A frame of suction cups with a 380 kg pane is turned by hand about a level 40 mm spindle, and this housing carries the spindle in a 15 mm upright face plate. Measured from the plate's front face, the pane hangs 192 mm ahead, behind it there is room for about 100 mm of housing, washers and end cap between fork arms 100.5 mm apart, and a bronze thrust washer of 42 x 60 mm runs against each end of the housing. Outdoor use without regular greasing; 300 a year.

What loads this bearing is the pane's overhang. I make the housing 65 mm long, with its front end flush with the plate so the overhang grows no further. About its middle the pane then turns with 3.73 kN × 0.224 m = 0.84 kN m.

A 20 mm long lined bush at each end puts the bearing points 45 mm apart. The front one carries about 20 kN, which is 26 MPa on its projected area. A shorter housing would bring the bushes closer and raise that.

The outside is 60 mm, which matches the thrust washers and passes easily between the arms. The bushes need a 44 mm seat, so the wall is 8 mm. It is turned from S355 hollow bar and welded into the plate. The seat is bored after that, because welding would pull it out of round, and each end has a 1 mm lead-in.

The model, in build123d:

```python
"""Spindle housing."""

import functools
from build123d import *

Z = Vector(0, 0, 1)
SPINDLE_D = 40
HOUSING_D = 60
HOUSING_L = 65


def point(place, *local):
    return tuple((place * Pos(*local)).position)


def way(place, direction):
    return tuple((place * Pos(direction)).position - place.position)


def outline(*corners):
    """A face through corners (u, v) or (u, v, radius)."""
    area = sum(a[0] * b[1] - b[0] * a[1] for a, b in zip(corners, corners[1:] + corners[:1]))
    corners = corners if area > 0 else corners[::-1]
    with BuildSketch() as sketch:
        Polygon(*[c[:2] for c in corners], align=None)
        for c in corners:
            if len(c) > 2 and c[2]:
                fillet(sketch.vertices().sort_by_distance((c[0], c[1], 0))[0], c[2])
    return sketch.sketch


def turn(*profile, place=Location(), mode=Mode.ADD):
    """Revolves (radius, z) corners about the z of a place."""
    revolve(place * Rot(90, 0, 0) * outline(*profile), Axis(point(place, 0, 0, 0), way(place, Z)), mode=mode)


@functools.cache
def ring(bore, outside, length, lead=0):
    """A sleeve on z = 0, with a lead-in at both mouths."""
    r = bore / 2
    mouths = [(r + lead, length), (r, length - lead), (r, lead), (r + lead, 0)] if lead else [(r, length), (r, 0)]
    with BuildPart() as sleeve:
        turn((outside / 2, 0), (outside / 2, length), *mouths)
    return sleeve.part


result = ring(SPINDLE_D + 4, HOUSING_D, HOUSING_L, 1)
```
